On a fast router carriage, where every kilogram is accelerated, two identical side braces (400 a year) tie an upright front plate to a horizontal saddle below and a head plate 226 mm above it, against 2 kN pushing or pulling fore and aft at the top. From the brace's lower front corner, the front plate has holes for M5 screws at 48 and 178 mm up; the saddle, which reaches 268 mm back, and the head plate, which reaches 215 mm back, both have them at 35 and 175 mm, with an 8 mm dowel pressed into the saddle at 105 mm, and a sliding 8 mm hole in the head plate at 85 mm for a dowel that is pressed into the brace. A sheet panel is screwed with M5 to the brace's outer face, at 65 and 230 mm back and 22 mm up, on the left of one brace and on the right of the other.

All three neighbours meet the brace on its edges, so the thickness has to hold threads and dowel holes there. At 16 mm, 4 mm of metal remains on each side of an 8 mm dowel and 5.5 mm beside an M5 thread. I mill it from 6061 plate, faced on both sides, and drill the edges in a jig.

If one brace took the whole 2 kN at the top, the moment would be 452 N m. The saddle screws, 35 and 175 mm from the front edge, would then see about 2.5 kN at most, which M5 carries.

The outline is 258 mm long at the foot and slopes back to 215 mm under the head plate. A window of about 140 x 141 mm with 20 mm corners takes out 0.84 kg and leaves webs of at least 40 mm, deeper than any edge hole. The panel's threads go right through, so the same piece serves left and right.

The part in build123d (millimetres):

```python
"""Cheek."""

from build123d import *

PITCH = {3: 0.5, 4: 0.7, 5: 0.8, 6: 1, 8: 1.25, 10: 1.5, 12: 1.75, 20: 2.5}
DOWEL_HOLE = 7.97
DOWEL, DOWEL_DEPTH = (8, 30), 16  # pressed half way into one piece, and a sliding fit in the other
WIDE25 = (70, 36, 84, 57, 45, 8)  # block: width, height over all, length, holes across and along, thread
SLIM25 = (48, 40, 84, 35, 35, 6)
BEAM_Z = 980
BEAM_FRONT = -90
BEAM_SEAT = 146
PLATE_T = 20
CHEEK_T = 16
PLATE_REAR = BEAM_FRONT - SLIM25[1]
SADDLE_Z, SADDLE_REAR = BEAM_Z + BEAM_SEAT + WIDE25[1], 138
SADDLE_TOP = SADDLE_Z + PLATE_T
HEAD_Z, HEAD_REAR = 1408, 85
CHEEK_Y = (-95, 45)
CHEEK_Z = (1230, 1360)
CHEEK_DOWEL_Y = (-25, -45)
TURN = {"+x": Rot(0, 90, 0), "-x": Rot(0, -90, 0), "+y": Rot(-90, 0, 0), "-y": Rot(90, 0, 0), "+z": Rot(0, 0, 0), "-z": Rot(180, 0, 0)}
CUT = Mode.SUBTRACT


def spots(way, points):
    """Places on a face that looks this way: holes go in there, and screw heads bear there."""
    return [Pos(*p) * TURN[way] for p in points]


def sunk(places, depth):
    return [p * Pos(0, 0, -depth) for p in places]


def behind(places, t):
    """The same places, on the far face of a plate."""
    return [p * TURN["-z"] for p in sunk(places, t)]


def outline(points, *holes):
    """A face through (x, y) or (x, y, corner radius), less the holes given in the same way."""
    with BuildSketch() as face:
        for corners, mode in ((points, Mode.ADD), *((h, CUT) for h in holes)):
            area = sum(a[0] * b[1] - a[1] * b[0] for a, b in zip(corners, [*corners[1:], corners[0]]))
            Polygon(*[p[:2] for p in (corners if area > 0 else corners[::-1])], align=None, mode=mode)
            for r in {p[2] for p in corners if len(p) > 2 and p[2]}:
                fillet([face.vertices().sort_by_distance((*p[:2], 0))[0] for p in corners if p[2:] == (r,)], r)
    return face.sketch


def rectangle(x0, x1, y0, y1, r=0):
    return [(x0, y0, r), (x1, y0, r), (x1, y1, r), (x0, y1, r)]


def prism(section, axis, start, end, mode=Mode.ADD):
    """Extrudes a section along an axis. It is drawn in (y, z) for x, in (x, z) for y and in (x, y) for z."""
    plane, way = {"x": (Plane.YZ.offset(start), (1, 0, 0)), "y": (Plane.XZ.offset(-start), (0, 1, 0)), "z": (Plane.XY.offset(start), (0, 0, 1))}[axis]
    extrude(plane * (outline(section) if isinstance(section, list) else section), end - start, dir=way, mode=mode)


def drill(places, d, depth):
    with Locations(*places):
        Cylinder(d / 2, depth, align=(Align.CENTER, Align.CENTER, Align.MAX), mode=CUT)


def tap(places, size, depth):
    """A blind thread, with the tap drill's run-out under it. A thread through a wall is drill() at its size."""
    drill(places, size, depth)
    drill(places, size - PITCH[size], depth + 2 * PITCH[size])


CHEEK_FRONT = spots("-y", [(0, 0, z - SADDLE_TOP) for z in CHEEK_Z])
CHEEK_UNDER = spots("-z", [(0, y - PLATE_REAR, 0) for y in CHEEK_Y])
CHEEK_OVER = spots("+z", [(0, y - PLATE_REAR, HEAD_Z - SADDLE_TOP) for y in CHEEK_Y])
CHEEK_PINS = [Pos(0, y - PLATE_REAR, z) for y, z in zip(CHEEK_DOWEL_Y, (0, HEAD_Z - SADDLE_TOP))]
SIDE_PANEL_HOLES = [(y, SADDLE_TOP + 22) for y in (-65, 100)]

long, short, high = SADDLE_REAR - PLATE_REAR - 10, HEAD_REAR - PLATE_REAR, HEAD_Z - SADDLE_TOP
with BuildPart() as cheek:
    prism(outline([(0, 0), (long, 0), (long, 45), (short, high), (0, high)], rectangle(40, short - 35, 45, high - 40, 20)), "x", -CHEEK_T / 2, CHEEK_T / 2)
    tap(CHEEK_FRONT + CHEEK_UNDER + CHEEK_OVER, 5, 14)
    drill(behind(CHEEK_PINS[:1], 0), DOWEL[0], DOWEL_DEPTH)
    drill(CHEEK_PINS[1:], DOWEL_HOLE, DOWEL_DEPTH)
    drill(spots("+x", [(CHEEK_T / 2, y - PLATE_REAR, z - SADDLE_TOP) for y, z in SIDE_PANEL_HOLES]), 5, CHEEK_T)

result = cheek.part
```
